The hand lever of a grinder's table valve needs a hub that joins it to the valve's plug and carries the pin that ends its swing. Heights are from the valve block's top: the plug's 14 mm neck ends at 31.5 mm and is cross-drilled at 20 mm for the 7 mm lever, which a screw in the neck's top locks; a fixed cover reaches up to 8 mm, with screw recesses that begin 17 mm from the axis and must stay reachable. The 4 x 12 mm steel pin stands under the lever, 11.25 mm from the axis, and must reach down to 3.5 mm; with 50 N on the lever's knob, 91 mm out, it takes 4550 / 11.25 = 404 N. It works in abrasive dust, and 60 a year are required.

Lever, plug and stop pin must turn as one, and the lever itself can key them together. The hub is therefore a plain sleeve, turned from free-cutting bar, cross-drilled and blackened.

- **Height:** 23 mm, from 0.5 mm above the cover to the top of the neck, so the locking screw stays in reach.
- **Diameter:** 31 mm leaves 1.5 mm to the recesses of the cover's screws.
- **Lever hole:** 7 mm, right through at half height. The lever passes hub and neck, and carries the turning force from one to the other.
- **Pin hole:** it lies in the middle of the wall, with 2.25 mm of steel on each side, and is reamed to 3.98 mm for a press fit. The pin sits 7 mm deep: 404 / (4 x 7) = 14 N/mm² on average. The hole runs on into the lever hole, so no air is trapped; once fitted, the lever also keeps the pin from working upward.

The part in FreeCAD (millimetres):

```python
"""Valve hub, from its middle on the lever's axis, 20 mm above the valve block's top."""

import FreeCAD as App
import Part
from FreeCAD import Vector

RIGHT = Vector(1, 0, 0)
DOWN = Vector(0, 0, -1)
PIN_GRIP = 0.02

PLUG_D = 20
PLUG_NECK = 14
HUB_HIGH = 23
LEVER_D = 7
STOP_PIN = (4, 12)
STOP_PIN_R = 11.25
STOP_PIN_SEAT = Vector(STOP_PIN_R, 0, 7 - HUB_HIGH / 2)


def rounds(d, zs, point=Vector(0, 0, 0), way=Vector(0, 0, 1)):
    """A cylinder along way, from zs[0] to zs[1] as measured from point."""
    return Part.makeCylinder(d / 2, zs[1] - zs[0], point + way * zs[0], way)


def both(half, middle=0):
    return (middle - half, middle + half)


def make_valve_hub():
    hub = rounds(31, both(HUB_HIGH / 2))
    hub = hub.makeChamfer(1, [e for e in hub.Edges if isinstance(e.Curve, Part.Circle)])
    hub = hub.cut(rounds(PLUG_NECK, both(HUB_HIGH)))
    hub = hub.cut(rounds(LEVER_D, both(PLUG_D), way=RIGHT))
    hub = hub.cut(rounds(STOP_PIN[0] - PIN_GRIP, (-LEVER_D / 2, STOP_PIN[1]), STOP_PIN_SEAT, DOWN))
    return hub.removeSplitter()


result = make_valve_hub()
Part.show(result)
```
